This plate is the fixed frame of a small lifting pick head; 200 a year. In mm, x runs from the head's centre plane, y up from the rail's lower end.
- Carriage behind: M5 at x -2 and 48, y 6 and 21; 3 mm dowel at (54.5, 21); weight-bearing top edge at y 31.
- Rail in front, 15 x 76, centred on x -17, dead upright: M4 at y 8, 68.
- Cylinder foot: M4 at x 10.5 and 43.5, y 28; 127 N along y, 14 off the face.
- Valves at x -27.2 and -6.8: ports at y 91 (exhaust), 99 (air, 0.7 MPa), 107 (exhaust); M2 at (+3, 86.5) and (-3, 111.5) from each x.
- Ejector: M2 at x -17, y 85 and 113.
- Stop bracket on the side at x -34.5: M4 at y 19, 29.
- Tray below: M4 at x -23, -11.
- Board carrier behind: M3 at x -5, y 76, 113.

Nearly everything here needs a true face or a thread, so I mill it from 6061-T6 and anodise it with the bores masked. The plate is 10.5 mm thick. That holds M4 threads in its edges and lets the air run inside: three galleries drilled from the left side, the supply at 4.2 mm with about 3 mm of wall either side, and 2 mm ports up to the valves. No manifold or extra hoses are needed.

A 1.5 mm shoulder at x -24.5 sets the rail upright, so its two screws only clamp. Behind, a 3 mm ledge with its underside at y 31 hangs on the carriage's top edge, and the dowel fixes the plate sideways.

The outline is a bar 36 mm high for the carriage, with a mast up to y 117 for rail and valves. A window and three pockets with 2 mm floors take out weight between the fixings.

The model, in FreeCAD:

```python
"""Rear plate.

x and y run as in the brief, and z from the face that carries the rail back toward the carriage.
PLATE_Y, LIFT_Y and STOP_Y are heights above a level 58 below the rail's lower end;
PLATE_Z and STOP_SCREW_Z are measured from a plane 29 in front of the rail's face.
"""

import FreeCAD as App
import Part
from FreeCAD import Vector
from math import radians, sin, tan

LEAD_IN = 0.3  # at the mouth of each reamed hole
DRILL_POINT = 140
PITCH = {2: 0.4, 3: 0.5, 4: 0.7, 5: 0.8, 6: 1, 8: 1, 10: 1, 18: 1}
PLATE_LEFT, PLATE_RIGHT, PLATE_Z, PLATE_T, PLATE_CHAMFER = -34.5, 65.5, 29, 10.5, 2
LEDGE_H, SHOULDER_H = 3, 1.5
PLATE_Y, PLATE_BAR_H, PLATE_H, LEDGE_W = 58, 36, 117, 5
PLATE_MAST_X, PLATE_WAIST_X, PLATE_WAIST, PLATE_NOTCH_X, PLATE_RIM = 0, -9, 71, 59, 4
PLATE_WINDOW = [
    (3, 10, 4), (25, 10, 1.5), (25, 4, 4), (43, 4, 4), (43, 20, 4), (34, 30, 4), (16, 30, 4), (16, 23, 2), (3, 23, 4)]
PLATE_POCKET_DEPTH = 8.5
PLATE_POCKETS = [
    [(-20.5, 14, 4), (-7, 14, 4), (-7, 29, 4), (-20.5, 29, 4)],
    [(-31, 39, 4), (-12.5, 39, 4), (-12.5, 63, 4), (-31, 63, 4)],
    [(-31, 73, 4), (-10, 73, 4), (-10, 82.5, 4), (-31, 82.5, 4)]]
EDGE_HOLE_Z, SPARE_M3_XS, SPARE_M4_X = PLATE_T / 2, (10.5, 20.5), 54.5
EDGE_THREAD = {3: 6, 4: 9.5}
HOST_HOLES = [(x, y) for x in (-2, 48) for y in (6, 21)]  # four M5 on 50 x 15
HOST_DOWEL = (SPARE_M4_X, 21)
HOST_DOWEL_L = 10
HOST_DOWEL_OUT = 2
HOST_DOWEL_BORE, HOST_DOWEL_VENT = 2.98, 2  # undersize reamer, for the press; the dowel stops on the step to the vent
HOST_DOWEL_IN = HOST_DOWEL_L - HOST_DOWEL_OUT
RAIL_X = -17
RAIL_W = 15
RAIL_PITCH = 60
RAIL_L = 76
RAIL_HOLES = [(RAIL_X, (RAIL_L + i * RAIL_PITCH) / 2) for i in (-1, 1)]
TAB_PITCH = 12
TAB_SCREW_XS = (RAIL_X - TAB_PITCH / 2, RAIL_X + TAB_PITCH / 2)
EDGE_HOLES = {4: (*TAB_SCREW_XS, SPARE_M4_X), 3: SPARE_M3_XS}
LIFT_X = 27
LIFT_Y = 76  # the barrel's shoulder
FOOT_PITCH = 33
FOOT_T = 2.5
FOOT_HOLE_Y = 12.5
FOOT_HOLES = [(LIFT_X + i * FOOT_PITCH / 2, LIFT_Y - FOOT_T + FOOT_HOLE_Y - PLATE_Y) for i in (-1, 1)]
STOP_T = PLATE_T + SHOULDER_H
STOP_Y = 72
STOP_H = 20
STOP_PITCH = 10
STOP_SCREW_YS = [STOP_Y + (STOP_H + i * STOP_PITCH) / 2 for i in (-1, 1)]
STOP_SCREW_Z = PLATE_Z - SHOULDER_H + STOP_T / 2
PORT_THREAD = 5
STATION_PITCH = 10.2
VALVE_Y = 99
GALLERY_PITCH = 8
GALLERY_END_X = -5.5
VALVE_PORT_D = 2
VALVE_XS, EJECTOR_X = (RAIL_X - STATION_PITCH, RAIL_X + STATION_PITCH), RAIL_X  # a valve on each side of the ejector
VALVE_SCREWS, EJECTOR_SCREWS = [(-3, -12.5), (3, 12.5)], [(0, -14), (0, 14)]
GALLERY_YS = [VALVE_Y + i * GALLERY_PITCH for i in (-1, 0, 1)]
VALVE_PORTS = [(x, y) for x in VALVE_XS for y in GALLERY_YS]
STATION_HOLES = [(x - u, VALVE_Y + v) for x in VALVE_XS for u, v in VALVE_SCREWS] + [(EJECTOR_X, VALVE_Y + v) for _, v in EJECTOR_SCREWS]
CARRIER_HOLES = [(-5, 76), (-5, 113)]  # on the rear plate


def rounded(corners, z):
    """A polygon of (x, y, radius) corners, as a face at height z."""
    points = [Vector(x, y, z) for x, y, _ in corners]
    bends = []
    for i, (_, _, radius) in enumerate(corners):
        corner = points[i]
        back = (points[i - 1] - corner).normalize()
        ahead = (points[(i + 1) % len(points)] - corner).normalize()
        half = back.getAngle(ahead) / 2
        reach = radius / tan(half)
        middle = corner + (back + ahead).normalize() * (radius / sin(half) - radius)
        bends.append((corner + back * reach, middle, corner + ahead * reach))
    edges = []
    for i, (start, middle, end) in enumerate(bends):
        if corners[i][2]:
            edges.append(Part.Arc(start, middle, end).toShape())
        edges.append(Part.LineSegment(end, bends[(i + 1) % len(bends)][0]).toShape())
    return Part.Face(Part.Wire(edges))


def rod(diameter, length, start, direction):
    """A round from start along direction."""
    return Part.makeCylinder(diameter / 2, length, start, direction)


def block(xs, ys, zs):
    """A box between two values on each axis."""
    return Part.makeBox(xs[1] - xs[0], ys[1] - ys[0], zs[1] - zs[0], Vector(xs[0], ys[0], zs[0]))


def core(size):
    """The tapping drill."""
    return round(size - PITCH[size], 2)


def drill_depth(size, thread):
    return thread + 2 * PITCH[size]


def tapped(size, thread, mouth, inward):
    """The cutters of a blind tapped hole, which ends in the drill's point."""
    radius, depth = core(size) / 2, drill_depth(size, thread)
    return [
        rod(size, thread, mouth, inward),
        rod(core(size), depth, mouth, inward),
        Part.makeCone(radius, 0, radius / tan(radians(DRILL_POINT / 2)), mouth + inward * depth, inward)]


def lead_in(diameter, mouth, inward, size=LEAD_IN):
    """The cutter of a chamfer on the mouth of a hole."""
    return Part.makeCone(diameter / 2 + size, diameter / 2 - size, 2 * size, mouth, inward)


def rear_plate_plan(z):
    c = PLATE_CHAMFER
    return rounded([
        (PLATE_LEFT, c, 0), (PLATE_LEFT + c, 0, 0), (PLATE_RIGHT - c, 0, 0), (PLATE_RIGHT, c, 0),
        (PLATE_RIGHT, PLATE_RIM, 0), (PLATE_NOTCH_X, PLATE_RIM, 5.5), (PLATE_NOTCH_X, PLATE_BAR_H - LEDGE_W, 5.5), (PLATE_RIGHT, PLATE_BAR_H - LEDGE_W, 0),
        (PLATE_RIGHT, PLATE_BAR_H, 0), (PLATE_WAIST_X, PLATE_BAR_H, 6), (PLATE_WAIST_X, PLATE_WAIST - 9, 6),
        (PLATE_MAST_X, PLATE_WAIST, 2), (PLATE_MAST_X, PLATE_H, 2), (PLATE_LEFT, PLATE_H, 2)], z)


RIGHT, BACK, UP, DOWN = Vector(1, 0, 0), Vector(0, 1, 0), Vector(0, 0, 1), Vector(0, 0, -1)
FULL_T = SHOULDER_H + PLATE_T + LEDGE_H

plate = rear_plate_plan(-SHOULDER_H).extrude(UP * FULL_T)
cuts = []
# The rail lies against a shoulder; the ledge hangs on the host's carriage.
cuts.append(block((RAIL_X - RAIL_W / 2, PLATE_RIGHT), (0, PLATE_H), (-SHOULDER_H, 0)))
cuts.append(block((PLATE_LEFT, PLATE_RIGHT), (RAIL_L, PLATE_H), (-SHOULDER_H, 0)))
for ys in ((0, PLATE_BAR_H - LEDGE_W), (PLATE_BAR_H, PLATE_H)):
    cuts.append(block((PLATE_LEFT, PLATE_RIGHT), ys, (PLATE_T, PLATE_T + LEDGE_H)))
cuts.append(rounded(PLATE_WINDOW, 0).extrude(UP * PLATE_T))
for pocket in PLATE_POCKETS:
    cuts.append(rounded(pocket, PLATE_T).extrude(DOWN * PLATE_POCKET_DEPTH))
for size, places in ((5, HOST_HOLES), (4, RAIL_HOLES + FOOT_HOLES), (3, CARRIER_HOLES), (2, STATION_HOLES)):
    for x, y in places:
        cuts.append(rod(size, FULL_T, Vector(x, y, -SHOULDER_H), UP))
dowel_mouth = Vector(*HOST_DOWEL, PLATE_T)
cuts.append(rod(HOST_DOWEL_VENT, PLATE_T + SHOULDER_H, dowel_mouth, DOWN))
cuts.append(rod(HOST_DOWEL_BORE, HOST_DOWEL_IN, dowel_mouth, DOWN))
cuts.append(lead_in(HOST_DOWEL_BORE, dowel_mouth, DOWN))
for size, xs in EDGE_HOLES.items():
    for x in xs:
        cuts.extend(tapped(size, EDGE_THREAD[size], Vector(x, 0, EDGE_HOLE_Z), BACK))
for y in STOP_SCREW_YS:
    cuts.extend(tapped(4, EDGE_THREAD[4], Vector(PLATE_LEFT, y - PLATE_Y, STOP_SCREW_Z - PLATE_Z), RIGHT))
# Exhaust, supply and exhaust galleries, with a port up to each valve
for size, y in zip((3, 5, 3), GALLERY_YS):
    mouth = Vector(PLATE_LEFT, y, EDGE_HOLE_Z)
    cuts.append(rod(core(size), GALLERY_END_X - PLATE_LEFT, mouth, RIGHT))
    cuts.append(rod(size, PORT_THREAD, mouth, RIGHT))
for x, y in VALVE_PORTS:
    cuts.append(rod(VALVE_PORT_D, EDGE_HOLE_Z, Vector(x, y, 0), UP))

for cutter in cuts:
    plate = plate.cut(cutter)

result = plate.removeSplitter()
Part.show(result)
```
